Design the upper, fixed blade of a pair of grass shears. Positions are from the blades' pivot, x toward the handle, y sideways.

The head holds it against a flat seat, in a recess with side walls at y = -13 and 12 and a back wall at x = 18. Two countersunk screws, 3 mm with heads 5.5 mm wide and 1.65 mm high, come from below at x = 7.5, y = ±7.3. A 5.85 mm pivot journal passes through. The moving blade rubs on the whole underside, screws included, and closes from the -y side. A drive pin up to 5.8 mm thick travels along y = 17 from x = -6.5 to 2.5 and must pass freely.

The cut is to be at least 100 mm long. The handles end at x = 170, and the whole tool may measure 350 mm. A jammed twig brings about 9 N m. The edge should last 50,000 cuts and take a hand stone. Wet grass and soil; 100,000 a year.

The screw heads set the thickness. They are 1.65 mm high and must lie 0.1 mm below the rubbed face, so I take 1.9 mm strip. C45 is stamped, hardened to about 52 HRC, which holds an edge and still takes a stone, and lacquered black against rust.

The tang is 24.9 mm wide and reaches the back wall, so the recess takes the thrust and the screws stay unloaded. Ahead of the drive pin's path the blade widens to a 22 mm heel, then tapers to the tip at x = -145. That gives 122 mm of edge.

The underside stays flat for the moving blade. The bevel is ground on the upper face: 13° over most of its 6 mm, with a steeper 45° at the edge itself, which is less easily chipped. The blank carries 1 mm of extra stock along the edge, so that grinding removes the rounded zone left by the die. The pivot hole is 6.0 mm.

The model, in CadQuery:

```python
"""Fixed blade. The pivot is the origin, with the underside at z = 0.

Only RECESS_END, PIVOT_X and SCREW_X are measured from the face between head and handle, 20 mm behind the pivot.
"""

from math import degrees, radians, tan
import cadquery as cq

RECESS_Y = (-13, 12)
RECESS_END = -2
BLADE_T = 1.9
TANG_PLAY = 0.1
PIVOT_X = -20
FIXED_EDGE = [(-145, -0.4), (-68, -3.3), (-23, -2.5)]
FIXED_BACK = [(-18, 19.8), (-91, 13.8), (-145, 2.2)]
TANG_Y = (RECESS_Y[0] + TANG_PLAY / 2, RECESS_Y[1] - TANG_PLAY / 2)
TANG_END, TANG_R, TANG_CORNER = RECESS_END - PIVOT_X, 3.5, 1
TANG = [(-17, -4.8), (-9, TANG_Y[0]), (TANG_END, TANG_Y[0]), (TANG_END, TANG_Y[1]), (-13.5, TANG_Y[1])]
TIP_R = 1
BEVEL, EDGE_ANGLE, LAND = 13, 45, 0.5
EDGE_STOCK = 1  # ground off the blank's edge, with the die's roll and burr
SCREW_D = 3
SCREW_SUNK = 0.1
SCREW_HEAD_H = 1.65
SCREW_X = -12.5
SCREW_Y = 7.3
SCREW_HOLE = 4
SCREWS = [(SCREW_X, SCREW_Y), (SCREW_X, -SCREW_Y)]
SINK_D = SCREW_D + 2 * (SCREW_HEAD_H + SCREW_SUNK)
PIVOT_D = 6


def bevel(edge, z, way):
    """What is ground off along an arc for a wide bevel and a steep edge; the edge lies at z, and way is 1 if the bevel faces up."""
    arc = cq.Edge.makeThreePointArc(*[cq.Vector(*point) for point in edge])
    centre, radius = arc.arcCenter(), arc.radius()
    run = LAND / (tan(radians(EDGE_ANGLE)) - tan(radians(BEVEL)))
    profile = [*[(u, u * tan(radians(EDGE_ANGLE))) for u in (-2, run)], (10, LAND + 10 * tan(radians(BEVEL))), (-2, 4)]
    heel = cq.Vector(*max(edge, key=lambda p: p[0]))
    outward = heel - centre
    plane = cq.Plane(origin=centre, xDir=outward, normal=outward.cross(cq.Vector(0, 0, 1)))
    return (
        cq.Workplane(plane)
        .polyline([(radius - u, z + way * v) for u, v in profile])
        .close()
        .revolve(degrees((arc.Length() + 3) / radius), (0, 0), (0, -way))
    )


def blank_edge(tip, middle, heel, way):
    """The arc of a cutting edge as it is blanked; its stock lies toward way and begins a little after the heel."""
    return [(x, y + way * EDGE_STOCK) for x, y in (tip, middle, (heel[0] - 3, heel[1]))]


def fixed_blank():
    edge = blank_edge(*FIXED_EDGE, -1)
    outline = cq.Workplane("XY").moveTo(*edge[0]).threePointArc(edge[1], edge[2])
    for point in (FIXED_EDGE[-1], *TANG, FIXED_BACK[0]):
        outline = outline.lineTo(*point)
    blank = outline.threePointArc(FIXED_BACK[1], FIXED_BACK[2]).close().extrude(BLADE_T)

    shoulders, tip = [*TANG[:2], TANG[-1], FIXED_BACK[0]], (edge[0], FIXED_BACK[-1])
    for corners, radius in ((shoulders, TANG_R), (TANG[2:4], TANG_CORNER), (tip, TIP_R)):
        edges = [
            blank.edges(cq.selectors.NearestToPointSelector((x, y, BLADE_T / 2))).val()
            for x, y in corners
        ]
        blank = blank.newObject(edges).fillet(radius)
    return blank


result = (
    fixed_blank()
    .faces("<Z")
    .workplane(origin=(0, 0, 0))
    .hole(PIVOT_D)
    .faces("<Z")
    .workplane(origin=(-PIVOT_X, 0, 0))
    .pushPoints(SCREWS)
    .cskHole(SCREW_HOLE, SINK_D, 90)
    .cut(bevel(FIXED_EDGE, 0, 1))
)
```
